- One half of a joint that ties a cross tube to a drone's landing leg. The opposite half closes it from the other side.
- All positions are from the point where both tube axes meet, in the plane z = 0; this half lies on +z.
- Leg: 28 mm tube along y, unbroken and undrilled.
- Cross tube: 20 x 1.5 mm, leaving toward +x and turned 6.7° toward +y. It starts about 17 mm from the leg's axis and has a 4.5 mm hole along z, 48 mm out.
- The opposite half has 4.5 mm holes at (23, ±24) and on the cross tube's hole.
- A hard landing spreads the legs and pulls the cross tube with 250 N.
- Sun, rain, fertiliser; 80,000 a year.

The leg has no hole, so the joint must grip it by friction; the cross tube has one and can be pinned. A moulded half-shell in PA6-GF30 does both and can be fitted after the leg is bent.

The shell is 3 mm thick and holds 68 mm of leg. It stops 0.4 mm short of the middle plane. With the other half doing the same, 0.8 mm stays open and the screws squeeze the leg instead of closing plastic on plastic.

A 4 mm gusset fills the corners between the tubes and carries the two M4 screws beside the leg. The third M4 passes through the cross tube, on a boss that rises to 13.5 mm to give its head a flat seat. At 250 N it presses on the tube's two walls with 250 / (2 x 4 x 1.5) = 21 MPa.

The cross tube's seat has 0.3 mm of play on the diameter. All holes lie along the mould's pull, so no slides are needed.

The model, in build123d:

```python
"""Tee clamp A."""

import math
from collections import namedtuple
from build123d import *

PX, NX, PY, NY, PZ, NZ = (1, 0, 0), (-1, 0, 0), (0, 1, 0), (0, -1, 0), (0, 0, 1), (0, 0, -1)
AXES = {"+X": PX, "-X": NX, "+Y": PY, "-Y": NY, "+Z": PZ, "-Z": NZ}
CLEAR = {3: 3.4, 4: 4.5, 5: 5.5, 6: 6.6, 8: 8.4}
LAND = 0.1  # a gate's land stands so far out of a curved edge
SKID_D = 28
CROSS_TUBE_D = 20
TEE_SKEW, TEE_WALL, TEE_GAP, TEE_PLATE, TEE_BOSS, TEE_SCREWS, TEE_PIN_X = 6.7, 3, 0.4, 4.4, 13.5, [(23, 24), (23, -24)], 48


def polar(r, angle, z=0):
    return Vector(r * math.cos(math.radians(angle)), r * math.sin(math.radians(angle)), z)


def cone(at, along, d, length, draft=0.0):
    """A round post, d across at its foot; it narrows by the draft angle."""
    plane = Plane(Vector(at), z_dir=Vector(along))
    return Solid.make_cone(d / 2, d / 2 - length * math.tan(math.radians(draft)), length, plane) if draft else Solid.make_cylinder(d / 2, length, plane)


def brick(x0, x1, y0, y1, z0, z1):
    return Solid.make_box(abs(x1 - x0), abs(y1 - y0), abs(z1 - z0), Plane((min(x0, x1), min(y0, y1), min(z0, z1))))


Gate = namedtuple("Gate", "pull at out size")  # of a moulding: on its parting, so wide and so deep


def runner(pull, at, out, size, length=0):
    """The melt's way in along the parting; with no length, the flat land on which the gate is trimmed."""
    wide, deep = size
    return Plane(Vector(at), x_dir=AXES[out], z_dir=AXES[pull]).location * brick(-1.2, length, -wide / 2, wide / 2, 0, deep)


TEE_GATE = Gate("+Z", (-SKID_D / 2 - TEE_WALL - LAND, 0, TEE_GAP), "-X", (4, 1.6))


def tee_form(hand, wall, past=0):
    return cone((0, -34 - past, 0), PY, SKID_D + 2 * wall, 68 + 2 * past).fuse(cone((0, 0, 0), polar(1, hand * TEE_SKEW), CROSS_TUBE_D + 0.3 + 2 * wall, 58 + past))


hand = 1

pin = polar(TEE_PIN_X, hand * TEE_SKEW, TEE_BOSS)
with BuildPart() as tee:
    add(tee_form(hand, TEE_WALL))
    with BuildSketch():  # gusset
        Polygon((0, -32), (28, -32), (46, -6 + 5 * hand), (46, 6 + 5 * hand), (28, 32), (0, 32), align=None)
    extrude(amount=TEE_PLATE, taper=3)
    add(cone(pin, NZ, 9, 4, -5))
    add(tee_form(hand, 0, 1), mode=Mode.SUBTRACT)
    split(bisect_by=Plane.XY.offset(TEE_GAP))
    add(runner(*TEE_GATE))
    add([cone((x, y, 0), PZ, CLEAR[4], 20) for x, y in (*TEE_SCREWS, (pin.X, pin.Y))], mode=Mode.SUBTRACT)

result = tee.part
```
